- Cylinder and frame of a two-finger air gripper; 1,500 a year.
- Datum: base centre; z up the bore, x in the swing plane, y along the finger shafts.
- Piston seal: 25 mm bore, z 12.6 to 28.2.
- End cap: sealed at 25 mm, z 4.5 to 6.5; 26 mm circlip from z 1.5.
- Rod cover: 23.98 mm, stops at z 41; 25 mm circlip from z 34.2.
- Rod: 10 mm, rises to z 66.7.
- Toothed shafts: x ±12, z 51; teeth 17.6 mm across; bearings 19 × 5, outer faces y ±15, 230 N each.
- Finger plates sweep 19 mm from the shafts; arms lie beyond y ±16, down to z 40.25 as they turn.
- M6 mounts: base (±17, ±12); front and back x ±17, z 27; left y ±12, z 20. Base pin 4 mm at x −17; spigot 26 × 1.
- Two M5 fittings on the right, 12 across flats.
- Switch grooves 5.2 × 5.3, front and back.
- Air: 0.7 MPa.

Nearly every face carries a seat or thread, so I machine the body from sawn 6061-T6 bar: the cylinder on the lathe, the rest by milling. Hard anodising and polishing make the bore a running surface.

The lower block is 45 × 40 mm and ends at z 40, 0.25 mm under the turning arms. Above it the head is 30 mm thick, flush with the bearings. Its top corners are bevelled 8 × 3 mm. Square, they would stand 20.8 mm from the shafts, inside the plates' 19 mm sweep.

The bore steps from 26 to 25 to 24 mm with 20° lead-ins, so each static seal passes its circlip groove before it is squeezed. The shaft holes are 17.9 mm: the teeth pass, and the bearings keep a shoulder.

The ports end in 0.5 mm orifices, and the lower one opens into a 26.4 mm relief. There 1.6 mm remains to the switch grooves, so the hoop stress is 0.7 × 13.2 / 1.6 = 6 MPa.

The model, in CadQuery:

```python
"""Body."""

import math
import cadquery as cq

PITCH = {3: 0.5, 4: 0.7, 5: 0.8, 6: 1.0}
MOUTH = {3: 3.3, 4: 4.4, 5: 5.4, 6: 6.5}  # countersink at each thread
DRILL_POINT = 140
LEAD_IN = 0.3  # chamfer on the seats and the pin hole
SEAL_TAPER = 20  # lead-in that squeezes a seal, degrees to the axis
RUN_OUT = 30  # slope into a relief, degrees to the axis
BODY_W, BODY_D, BODY_H = 45, 40, 69
BODY_CORNER = 0.8
SHOULDER_Z = 40
HEAD_D = 30
BEVEL_W, BEVEL_H = 8, 3  # clears the plates as they swing over
HEAD_CHAMFER = 0.25
PIVOT_X, PIVOT_Z = 12, 51
SWITCH_W, SWITCH_DEPTH = 5.2, 5.3  # grooves for magnetic switches
SWITCH_X, SWITCH_END_Z = 4.5, 40.5
MOUNT = 6
MOUNT_X, MOUNT_Y = 17, 12
FRONT_HOLE_Z, SIDE_HOLE_Z = 27, 20
MOUNT_DEPTH = 12
SIDE_HOLE_DEPTH = 10
TAP_ROOM = 3  # pitches drilled past a blind thread
PIN_D, PIN_DEPTH = 4, 3  # for an ISO 2338 locating pin in the base
PIN_PILOT, PIN_PILOT_DEPTH = 3.8, 3.6
PORT = 5
PORT_Z = {"open": 8.8, "close": 33}
PORT_DEPTH = 5
ORIFICE_D, ORIFICE_DEPTH = 0.5, 10.5  # meters the air both ways, and so sets the speed of the swing
BORE = 25
CAP_SEAT_D, CAP_SEAT_Z = 26, 3.3  # its mouth is the 26 H9 centring recess
PORT_RELIEF_D, PORT_RELIEF_W = 26.4, 1.4  # keeps the lower orifice's edge off the piston seal on its way in
COVER_SEAT_D, COVER_SEAT_H, COVER_SEAT_Z = 24, 3.8, 41
RACK_HOLE_D, RACK_HOLE_Z = 11, 67.5
CIRCLIP = {CAP_SEAT_D: (27.2, 2.8, 4.4, 1.5), BORE: (26.2, 2.7, 4.4, 34.2)}
CIRCLIP_GROOVE_W = 1.3
BEARING_OD = 19
BEARING_W = 5
BEARING_SEAT_D = BEARING_OD - 0.01  # M7
GEAR_HOLE_D = 17.9  # lets the teeth pass, and leaves the seats a shoulder


def core(size):
    """Tap drill of a thread."""
    return size - PITCH[size]


def drilled(size, depth):
    """Depth of the tap drill under a blind thread."""
    return depth + TAP_ROOM * PITCH[size]


def point(d, angle=DRILL_POINT):
    """Length of a drill's point, or of a cone that is d across."""
    return d / 2 / math.tan(math.radians(angle / 2))


def taper(d, other_d, angle=SEAL_TAPER):
    """Length of the cone between two diameters."""
    return abs(d - other_d) / 2 / math.tan(math.radians(angle))


def turned(outline):
    """Revolves an outline of (diameter, z) points that starts and ends on the axis."""
    return cq.Workplane("XZ").polyline([(d / 2, z) for d, z in outline]).close().revolve(360, (0, 0), (0, 1))


def blind_hole(d, depth):
    """Tool for a drilled hole, down from the origin."""
    return turned([(0, 0), (d, 0), (d, -depth), (0, -depth - point(d))]).val()


def stepped_hole(mouth, d, depth, drill_d, drill_depth):
    """Tool for a countersunk hole with a narrower drilled hole under it."""
    return turned([(0, 0), (mouth, 0), (d, (d - mouth) / 2), (d, -depth), (drill_d, -depth),
                   (drill_d, -drill_depth), (0, -drill_depth - point(drill_d))]).val()


def tapped_hole(size, depth):
    """Tool for a blind thread."""
    return stepped_hole(MOUTH[size], size, depth, core(size), drilled(size, depth))


HEAD_OUTLINE = [(BODY_W / 2, SHOULDER_Z), (BODY_W / 2, BODY_H - BEVEL_H), (BODY_W / 2 - BEVEL_W, BODY_H),
                (BEVEL_W - BODY_W / 2, BODY_H), (-BODY_W / 2, BODY_H - BEVEL_H), (-BODY_W / 2, SHOULDER_Z)]
CYLINDER_OUTLINE = [(0, 0), (CAP_SEAT_D + 2 * LEAD_IN, 0), (CAP_SEAT_D, LEAD_IN), (CAP_SEAT_D, CAP_SEAT_Z),
                    (BORE, CAP_SEAT_Z + taper(CAP_SEAT_D, BORE)),
                    (BORE, COVER_SEAT_Z - COVER_SEAT_H - taper(BORE, COVER_SEAT_D)), (COVER_SEAT_D, COVER_SEAT_Z - COVER_SEAT_H),
                    (COVER_SEAT_D, COVER_SEAT_Z), (0, COVER_SEAT_Z)]
PORT_RELIEF_Z = PORT_Z["open"] - PORT_RELIEF_W / 2
PORT_RELIEF_START = PORT_RELIEF_Z - taper(PORT_RELIEF_D, BORE, RUN_OUT)
PORT_RELIEF_END = PORT_RELIEF_Z + PORT_RELIEF_W + taper(PORT_RELIEF_D, BORE)
PORT_RELIEF_OUTLINE = [(0, PORT_RELIEF_START), (BORE, PORT_RELIEF_START), (PORT_RELIEF_D, PORT_RELIEF_Z),
                       (PORT_RELIEF_D, PORT_RELIEF_Z + PORT_RELIEF_W), (BORE, PORT_RELIEF_END), (0, PORT_RELIEF_END)]
BEARING_OUTLINE = [(0, 0), (BEARING_SEAT_D + 2 * LEAD_IN, 0), (BEARING_SEAT_D, -LEAD_IN), (BEARING_SEAT_D, -BEARING_W),
                   (GEAR_HOLE_D, -BEARING_W), (GEAR_HOLE_D, -HEAD_D / 2), (0, -HEAD_D / 2)]

head = (
    cq.Workplane("XZ")
    .polyline(HEAD_OUTLINE).close()
    .extrude(HEAD_D / 2, both=True)
    .faces("<Y or >Y").edges("not <Z")
    .chamfer(HEAD_CHAMFER)
)
body = (
    cq.Workplane("XY")
    .rect(BODY_W, BODY_D)
    .extrude(SHOULDER_Z)
    .edges("|Z").fillet(BODY_CORNER)
    .union(head)
)

# Cylinder: cap seat, bore, cover seat, relief at the lower port, circlip grooves and the rack's passage
body = body.cut(turned(CYLINDER_OUTLINE)).cut(turned(PORT_RELIEF_OUTLINE))
for groove, _, _, z in CIRCLIP.values():
    body = body.cut(cq.Workplane("XY", origin=(0, 0, z)).circle(groove / 2).extrude(CIRCLIP_GROOVE_W))
body = body.cut(cq.Workplane("XY").circle(RACK_HOLE_D / 2).extrude(RACK_HOLE_Z))

# Front and back: switch grooves, bearing seats and mounting threads
bearing_seat = turned(BEARING_OUTLINE).val()
for side in (-1, 1):
    body_face = cq.Workplane(cq.Plane((0, side * BODY_D / 2, 0), (-side, 0, 0), (0, side, 0)))
    head_face = cq.Workplane(cq.Plane((0, side * HEAD_D / 2, 0), (-side, 0, 0), (0, side, 0)))
    mounts = [(-MOUNT_X, FRONT_HOLE_Z), (MOUNT_X, FRONT_HOLE_Z)]
    body = (
        body.copyWorkplane(body_face)
        .pushPoints([(-SWITCH_X, 0), (SWITCH_X, 0)])
        .slot2D(2 * SWITCH_END_Z + SWITCH_W, SWITCH_W, 90)
        .cutBlind(-SWITCH_DEPTH)
        .copyWorkplane(head_face)
        .pushPoints([(-PIVOT_X, PIVOT_Z), (PIVOT_X, PIVOT_Z)])
        .cutEach(lambda loc: bearing_seat.moved(loc), True)
        .copyWorkplane(body_face)
        .pushPoints(mounts)
        .cskHole(MOUNT, MOUTH[MOUNT], 90, MOUNT_DEPTH)
        .pushPoints(mounts)
        .hole(core(MOUNT), BODY_D / 2)
    )

# Left side: mounting threads
side_thread = tapped_hole(MOUNT, SIDE_HOLE_DEPTH)
body = (
    body.copyWorkplane(cq.Workplane("ZY", origin=(-BODY_W / 2, 0, 0)))
    .pushPoints([(SIDE_HOLE_Z, -MOUNT_Y), (SIDE_HOLE_Z, MOUNT_Y)])
    .cutEach(lambda loc: side_thread.moved(loc), True)
)

# Right side: air ports
port_thread = tapped_hole(PORT, PORT_DEPTH)
orifice = blind_hole(ORIFICE_D, ORIFICE_DEPTH)
ports = [(0, z) for z in PORT_Z.values()]
body = (
    body.copyWorkplane(cq.Workplane("YZ", origin=(BODY_W / 2, 0, 0)))
    .pushPoints(ports)
    .cutEach(lambda loc: port_thread.moved(loc), True)
    .pushPoints(ports)
    .cutEach(lambda loc: orifice.moved(loc), True)
)

# Base: mounting threads and pin hole
base_thread = tapped_hole(MOUNT, MOUNT_DEPTH)
pin_hole = stepped_hole(PIN_D + 2 * LEAD_IN, PIN_D, PIN_DEPTH, PIN_PILOT, PIN_PILOT_DEPTH)
body = (
    body.copyWorkplane(cq.Workplane("YX"))
    .rarray(2 * MOUNT_Y, 2 * MOUNT_X, 2, 2)
    .cutEach(lambda loc: base_thread.moved(loc), True)
    .pushPoints([(0, -MOUNT_X)])
    .cutEach(lambda loc: pin_hole.moved(loc), True)
)

result = body
```
